Anglers lift a full bait boat by one hand, often wet and cold. The lifting point bridges the open mouth of the bait hopper, whose rim is 123 mm wide across the boat and stands 20 mm above the deck; fingers may dip into the mouth. Measured from the middle of the deck under it, 4.2 mm tapping screws come up through the deck 76 mm to each side, each sealed by an O-ring in a 7.6 mm seat that must be covered. The pull is 60 N upward. It sits in sun and rain, and 2,000 a year are needed.

Sixty newtons on the 152 mm between the screws bend the grip with at most 60 x 152 / 4 = 2,280 N mm. I make it an arch of PA6-GF30, 24 mm wide at its feet, with a grip 15 mm deep. It is hollow from below with 2.4 mm walls, so the grip's thickness is even and it moulds without sinks. Taken as a simple beam it sees roughly 11 MPa, which is little for this material even when wet.

The underside is 39 mm above the deck. In the middle that is 19 mm above the level of the hopper's rim, and the fingers curl down into the open mouth. Toward the feet the arch comes down to between 2 and 6 mm above the rim itself and passes its outer edge by about 0.7 mm, so the hand belongs between the rim's sides. The upper edges are rounded to 9.5 mm for the palm. Below, the fingers carry the boat on two rims only 2.4 mm wide, and square edges there would bite into cold hands. So they are rounded to 1 mm, inside and out, which leaves about 0.4 mm flat between the rounds. The rims themselves stay narrow.

Each foot holds a boss 8.6 mm across, steadied by a thin web, with a pilot hole for the screw from below. About 15 mm up, the boss runs into the foot's end wall and the plastic is some 5 mm thick, so a shallow sink can show on the outside there; it costs looks, not strength. The top has no holes, and the boss closes over the O-ring. The mould needs no slide. It parts along the widest line of the rims' outer rounds, and any flash there is trimmed, since the fingers lie on it.

CAD program (build123d, mm):

```python
"""Handle."""

import math
from build123d import *

DRAFT = 1
CORE_DRAFT = 0.5  # ribs, bosses and bores
HANDLE_FOOT = 76
HANDLE_BOSS_D = 8.6
HANDLE_PILOT_D = 3.6
HAND_ROOM = (130, 39, 26)
HAND_EDGE = 1  # rounds the two rims on which the fingers carry the boat
HANDLE_L, HANDLE_W, HANDLE_H, HANDLE_LEAN, HANDLE_R, HANDLE_EDGE, HANDLE_T = 172, 24, 54, 12, 34, 9.5, 2.4
UP = (Align.CENTER, Align.CENTER, Align.MIN)
SIDES = (1, -1)


def lean(height, angle=DRAFT):
    """How far a drafted face moves over a height."""
    return abs(height) * math.tan(math.radians(angle))


def posts(spots, d, tip, root, angle=CORE_DRAFT):
    """Drafted posts or core pins, d across at height tip and growing toward height root."""
    with BuildPart() as part:
        with Locations(Plane((0, 0, tip), (1, 0, 0), (0, 0, math.copysign(1, root - tip)))):
            if angle:
                Cone(d / 2, d / 2 + lean(root - tip, angle), abs(root - tip), align=UP)
            else:
                Cylinder(d / 2, abs(root - tip), align=UP)
    return [Pos(x, y) * part.part for x, y in spots]


def handle_outside(wall=0):
    """The handle as a solid arch, or with wall the channel in it."""
    foot, high = -wall, HANDLE_H
    with BuildPart() as outside:
        with BuildSketch(Plane.XZ) as arch:
            with Locations((0, foot)):
                Trapezoid(HANDLE_L - 2 * wall + 2 * lean(foot, HANDLE_LEAN), high, 90 - HANDLE_LEAN, align=(Align.CENTER, Align.MIN))
            fillet(arch.vertices().group_by(Axis.Y)[-1], HANDLE_R - wall)
        extrude(amount=HANDLE_W, both=True)
        with BuildSketch(Plane.YZ):
            with Locations((0, foot)):
                Trapezoid(HANDLE_W - 2 * wall, high + 1, 90 - 1.5 * DRAFT, align=(Align.CENTER, Align.MIN))
        extrude(amount=HANDLE_L, both=True, mode=Mode.INTERSECT)
        fillet([e for e in outside.edges() if e.center().Z > 1 and abs(e.center().Y) > 1], HANDLE_EDGE - wall)
    return outside.part


def handle_room():
    """The channel under the grip, round a boss and a web in each foot, and the opening for the hand."""
    span, high, corner = HAND_ROOM
    with BuildPart() as foot:
        with BuildSketch(Plane.XY.offset(-3)):
            Rectangle(1.3, 30)
            Circle(HANDLE_BOSS_D / 2)
        extrude(amount=HANDLE_H, taper=-CORE_DRAFT)
        add(posts([(0, 0)], HANDLE_PILOT_D - 2 * lean(HANDLE_H, CORE_DRAFT), HANDLE_H, -4), mode=Mode.SUBTRACT)
    with BuildPart() as room:
        add(handle_outside(HANDLE_T))
        with Locations(*((side * HANDLE_FOOT, 0) for side in SIDES)):
            add(foot.part, mode=Mode.SUBTRACT)
        with BuildSketch(Plane.XZ) as hand:
            with Locations((0, -1)):
                Trapezoid(span, high + 1, 82, align=(Align.CENTER, Align.MIN))
            fillet(hand.vertices().group_by(Axis.Y)[-1], corner)
        extrude(amount=15, both=True)
    return room.part


with BuildPart() as handle:
    add(handle_outside())
    add(handle_room(), mode=Mode.SUBTRACT)
    span, high, corner = HAND_ROOM
    rims = [e for e in handle.edges() if abs(e.center().X) < span / 2 and e.bounding_box().max.Z < high + 0.1 and e.bounding_box().size.Y < 1]  # along the hand's opening, not across its rims
    fillet(rims, HAND_EDGE)

result = handle.part
```
